Fixed under the left finger of a small gripper, this gear turns it through 73° when driven by a nine-tooth pinion of module 2 and 25° pressure angle, 20 mm away, with up to 0.215 N m at the finger; 300 a year, for indoor use. Down from the finger's underside at its pivot, the pinion's teeth run from 1.2 to 4.7 mm, the right finger sweeps past at finger level, and an M3 screw comes down through the pivot to a locknut 4 mm high, which may hang no lower than 6 mm because the desk is close. The finger offers two 2.5 mm holes, 2.2 mm deep, at 4.8 mm forward and at 4.4 mm back and 0.6 mm inwards, and a straight outer flank 3.7 mm from the pivot, leaning out 3.5° towards the tip. With the jaws shut, the pinion's axis lies 17.9 mm forward of the finger's pivot and 9 mm inwards; from there the finger opens outwards.

At 20 mm centres and module 2, a nine-tooth pinion calls for eleven teeth here. Seven are printed. The gear is 3.6 mm thick and starts 0.8 mm below the finger, on a boss, so its teeth pass under the right finger.

The torque goes into the finger through two six-sided pins, 2.6 mm across the corners. They crush into the 2.5 mm holes and hold without glue. If they took all of it, each would see 0.215 / 0.0092 = 23 N, about 5 MPa in shear. A key along the finger's flank shares that load.

The locknut sits in a well 10 mm across and 3.2 mm deep, with room for a socket. It then ends 5.2 mm below the finger. Without the well it would hang at 8.4 mm and hit the desk first.

I print it solid in PLA, in 0.1 mm layers with key and pins up, and support in the well.

CAD program (CadQuery, mm):

```python
"""Driven gear.

The origin is on the pivot at the gear's underside, 4.4 mm below the finger's underside.
With the jaws shut x is forward, y outwards and z up.
"""

import math
import cadquery as cq

PIVOT_HOLE = 3.2  # the gear turns on an M3 screw
EDGE = 0.6
LEAD_IN = 0.3
MODULE, PRESSURE_ANGLE, ADDENDUM, DEDENDUM, BACKLASH = 2, 25, 0.9, 1.15, 0.2
ROOT_FILLET = 0.5
GEAR_TEETH = 11
FINGER_TEETH = 9
FINGER_Y = MODULE * FINGER_TEETH / 2
FINGER_HUB_R = MODULE * (FINGER_TEETH / 2 - DEDENDUM)
FINGER_BACK = 3.7
FINGER_RAKE = 3.5
GEAR_T, GEAR_BOSS_H, GEAR_KEY_H = 3.6, 0.8, 3.8
GEAR_KEY_AT, GEAR_KEY_R = (1, 1), 7
GEAR_PINS = ((4.8, 0), (-4.4, -0.6))
GEAR_PIN_D = 2.6
GEAR_PIN_H = 2
NUT_WELL_D, NUT_WELL_DEPTH = 10, 3.2  # the locknut lies in the gear, off the desk, with room for its socket
GEAR_TOOTH, GEAR_SECTOR_TEETH = -184, 7  # first tooth of the driven gear, jaws shut


def polar(radius, angle):
    return radius * math.cos(math.radians(angle)), radius * math.sin(math.radians(angle))


def mouths(part, *diameters):
    """The edges of a part's round holes of these sizes, for their lead-in."""
    return part.edges("%CIRCLE").filter(lambda edge: edge.IsClosed() and round(2 * edge.radius(), 2) in diameters)


def gear_sector(teeth, first, count, thickness):
    """Root disc of an involute gear with count of its teeth, anticlockwise from the angle first."""
    pitch = MODULE * teeth / 2
    base, root, tip = pitch * math.cos(math.radians(PRESSURE_ANGLE)), pitch - DEDENDUM * MODULE, pitch + ADDENDUM * MODULE

    def roll(radius):
        angle = math.acos(min(1, base / radius))
        return math.tan(angle) - angle

    at_base = (math.pi * MODULE - BACKLASH) / 4 / pitch + roll(pitch)
    radii = [base + (tip - base) * k / 5 for k in range(6)]
    upper = [polar(r, math.degrees(at_base - roll(r))) for r in radii]
    lower = [(x, -y) for x, y in upper]
    tooth = (
        cq.Workplane("XY")
        .moveTo(*upper[0])
        .lineTo(root / 2, upper[0][1])
        .lineTo(root / 2, lower[0][1])
        .lineTo(*lower[0])
        .spline(lower[1:], includeCurrent=True)
        .threePointArc((tip, 0), upper[-1])
        .spline(upper[-2::-1], includeCurrent=True)
        .close()
        .extrude(thickness)
    )
    sector = cq.Workplane("XY").circle(root).extrude(thickness)
    for k in range(count):
        sector = sector.union(tooth.rotate((0, 0, 0), (0, 0, 1), 360 * k / teeth))
    return (
        sector.edges("|Z")
        .filter(lambda edge: math.hypot(edge.Center().x, edge.Center().y) < root + 0.01)
        .fillet(ROOT_FILLET)
        .rotate((0, 0, 0), (0, 0, 1), first)
    )


def finger_back(x):
    """The outer flank of the left finger, which the driven gear's key bears on."""
    return FINGER_BACK + x * math.tan(math.radians(FINGER_RAKE))


def past_finger_back():
    """The room round the pivot that lies outside that flank, as high as the key."""
    return (
        cq.Workplane("XY", origin=(0, 0, GEAR_T))
        .moveTo(-FINGER_Y, finger_back(-FINGER_Y))
        .lineTo(FINGER_Y, finger_back(FINGER_Y))
        .lineTo(FINGER_Y, FINGER_Y)
        .lineTo(-FINGER_Y, FINGER_Y)
        .close()
        .extrude(GEAR_KEY_H)
    )


gear = gear_sector(GEAR_TEETH, GEAR_TOOTH, GEAR_SECTOR_TEETH, GEAR_T)

# boss that keeps the teeth clear of the right finger
boss = cq.Workplane("XY", origin=(0, 0, GEAR_T)).circle(FINGER_HUB_R).extrude(GEAR_BOSS_H)

pins = (
    cq.Workplane("XY", origin=(0, 0, GEAR_T + GEAR_BOSS_H))
    .pushPoints(GEAR_PINS)
    .polygon(6, GEAR_PIN_D)
    .extrude(GEAR_PIN_H)
)
gear = gear.union(boss).union(pins).faces(">Z").edges().chamfer(LEAD_IN)

# key along the finger's flank
key = (
    cq.Workplane("XY", origin=(0, 0, GEAR_T))
    .moveTo(*GEAR_KEY_AT)
    .circle(GEAR_KEY_R)
    .extrude(GEAR_KEY_H)
    .intersect(past_finger_back())
    .edges("|Z")
    .fillet(EDGE)
)

gear = (
    gear.union(key)
    .faces("<Z")
    .workplane(origin=(0, 0, 0))
    .cboreHole(PIVOT_HOLE, NUT_WELL_D, NUT_WELL_DEPTH)
)
result = mouths(gear, PIVOT_HOLE, NUT_WELL_D).chamfer(LEAD_IN)
```
